This small shaft takes a belt's drive into a robot's wrist gear at up to 5,000 rpm and 0.15 N m, with a sideways belt pull of about 26 N. Counted from its inner tip, in mm, it carries a 3 × 7 × 3 ball bearing at 0 to 3, a wave generator at 3.5 to 9, pressed on, with a 5 mm bore and in it a 0.5 mm deep flat from 3.5 to 8.4, a 7 × 14 × 2 lip seal that starts at 9.5 and holds the gear's grease, a 5 × 13 × 4 ball bearing at 12 to 16, and a pulley of 5 mm bore at 16 to 24.7, whose set screw and belt lie at 21.4. It enters cap and seal from the gear's side, and 1,000 are made yearly.

The seal decides the shape. Its lip runs at π × 7 mm × 83 rev/s = 1.8 m/s, so its track must be hard, smooth and unscratched. I make the track the thickest part, 7 mm, and step down to both sides. The outer bearing then goes on from the pulley's end, and the wave generator and inner bearing from the tip. Nothing is pressed over the track, and the pulley's end with its flat passes the lip freely. A taper from 11 to 12 mm leads the lip on.

The steps also locate things: the wave generator stops against the track's inner end, the outer bearing against its outer end.

42CrMo4 is turned, hardened at the track, and ground there, on the journals and on the seats of the wave generator and the pulley. The bearing seats are 3.005 and 5.005 mm, and the wave generator's is 5.01 mm, for a light press. Two flats, 0.5 mm deep, serve the wave generator and the set screw.

Strength is ample: 26 N × 7.4 mm to the bearing's middle, over 12 mm³, is 16 MPa.

The model, in CadQuery:

```python
"""J5 input shaft. It stands along z with its pulley's end up; its inner tip lies at z = 26."""

import cadquery as cq

LIGHT = 0.01
GEAR_11_LENGTH = 14.5
MOTOR_30_SHAFT = 5
FLAT = 0.5
B683_BORE, B683_WIDTH = 3, 3
B695_BORE, B695_WIDTH = 5, 4
PULLEY_HUB = 4.2
PULLEY_RIM = 0.8
PULLEY_FACE = 6.6
PULLEY_TOP = PULLEY_HUB + PULLEY_RIM + PULLEY_FACE

J5_OUT = 21
SPLINE_TOP = J5_OUT + GEAR_11_LENGTH
J5_SEAL_BORE, J5_BEARING_Z = 7, SPLINE_TOP + 2.5
J5_BEARING_TOP = J5_BEARING_Z + B695_WIDTH
RING_TOP = J5_OUT + 8
J5_PULLEY_Z, J5_CAM = J5_BEARING_TOP + 1.3 - PULLEY_HUB, (RING_TOP + 0.5, SPLINE_TOP - 0.5)
J5_TIP, J5_SHAFT_TOP = RING_TOP - B683_WIDTH, J5_PULLEY_Z + PULLEY_TOP
J5_SHAFT_R, J5_JOURNAL = MOTOR_30_SHAFT / 2, (B695_BORE + LIGHT / 2) / 2
J5_TIP_R = (B683_BORE + LIGHT / 2) / 2

# (radius, z)
profile = [
    (0, J5_TIP),
    (B683_BORE / 2 - 0.2, J5_TIP),
    (J5_TIP_R, J5_TIP + 0.2),
    (J5_TIP_R, RING_TOP),
    (2, RING_TOP),
    (2, J5_CAM[0]),
    (J5_SHAFT_R - 0.3, J5_CAM[0]),
    (J5_SHAFT_R + LIGHT / 2, J5_CAM[0] + 0.3),
    (J5_SHAFT_R + LIGHT / 2, J5_CAM[1]),
    (J5_SEAL_BORE / 2, J5_CAM[1]),
    (J5_SEAL_BORE / 2, J5_BEARING_Z - 1),
    (J5_SEAL_BORE / 2 - 0.3, J5_BEARING_Z),
    (J5_JOURNAL, J5_BEARING_Z),
    (J5_JOURNAL, J5_BEARING_TOP - 0.4),
    (J5_SHAFT_R - 0.01, J5_BEARING_TOP),
    (J5_SHAFT_R - 0.01, J5_SHAFT_TOP - 0.3),
    (J5_SHAFT_R - 0.3, J5_SHAFT_TOP),
    (0, J5_SHAFT_TOP),
]


def flat(bottom, top):
    """Everything over the flat's level goes, between those heights."""
    return (
        cq.Workplane("XY", origin=(0, J5_SHAFT_R - FLAT, bottom))
        .box(8, 0.7, top - bottom, centered=(True, False, False))
    )


piece = (
    cq.Workplane("XZ")
    .polyline(profile)
    .close()
    .revolve(360, (0, 0, 0), (0, 1, 0))
    .cut(flat(J5_CAM[0] - 1, J5_CAM[1] - 0.5))  # flat for the wave generator
    .cut(flat(J5_BEARING_TOP + 2, J5_SHAFT_TOP + 1))  # flat for the set screw
)

result = piece
```
